- Keeps a toothed belt on its drive pulley and spaces the pulley from the bearing beside it.
- Distances run from the pulley's end face, along its axis.
- Pulley: 40.2 mm over its teeth, 32 mm wide. The belt is 30 mm wide and its back runs at radius 21.7 mm.
- Bearing: starts at 4.0 mm. Its inner ring is 20.4 mm in outside diameter; the seal begins at 21 mm and must not be touched.
- Shaft: 15 mm. It is pushed through with a 5 mm wide key already in place, the key's top at radius 9.5 mm.
- Housing: a pocket 50 mm high round the axis, with its side wall at 4.5 mm. Corners of 7.5 mm radius join that wall to the pocket's top and bottom.
- Turns at up to 700 rpm, both ways, in a closed housing.
- 600 a year, two to a module.

A round part with one keyway suits turning from 6061-T6 bar.

The 45 mm disc stands 0.8 mm above the belt's back and clears the pocket's rounded corners by 0.8 mm. It is 1.5 mm thick, and its belt side slopes back 0.5 mm from the tooth tips outward, so a wandering edge is led in and not cut.

Toward the bearing the hub steps from 26 mm to a 19 mm collar, which touches only the inner ring. At 3.95 mm overall it leaves 0.05 mm of float.

The bore is 15.1 mm, a sliding fit. The broached keyway reaches radius 9.8 mm so that the shaft's key can pass; it therefore breaks through the collar's rim at 9.5 mm, which does no harm to a spacer.

CAD program (OpenSCAD, mm):

```openscad
// Pulley flange. Guides the belt, and spaces the pulley from the bearing's inner ring.

$fn = 96;

LEAD_IN = 0.5;
PULLEY_R = 20.12;
PULLEY_W = 32;
DRIVE_BEARING = [15, 32, 9, 20.4, 21];      // bore, outside, width, inner ring's outside, the seal's inside
COLLAR_D = 19;
KEY_W = 5;
KEY_RISE = 2.3;
FLANGE_D = 45;
FLANGE_T = 1.5;
FLANGE_BORE = 15.1;
FLANGE_L = 3.95;
FLANGE_HUB_D = 26;
FLANGE_HUB_L = 3;

// A solid turned about z, from (radius, z) points.
module turned(points) {
    rotate_extrude() polygon(points);
}

// A hub's keyway, right through.
module keyway(bore, length) {
    translate([0, -KEY_W / 2, -length / 2])
        cube([bore / 2 + KEY_RISE, KEY_W, length]);
}

difference() {
    turned([
        [FLANGE_BORE / 2, 0],
        [PULLEY_R, 0],
        [FLANGE_D / 2, LEAD_IN],
        [FLANGE_D / 2, FLANGE_T],
        [FLANGE_HUB_D / 2, FLANGE_T],
        [FLANGE_HUB_D / 2, FLANGE_HUB_L],
        [COLLAR_D / 2, FLANGE_HUB_L],
        [COLLAR_D / 2, FLANGE_L],
        [FLANGE_BORE / 2, FLANGE_L]
    ]);
    keyway(DRIVE_BEARING[0], PULLEY_W);
}
```
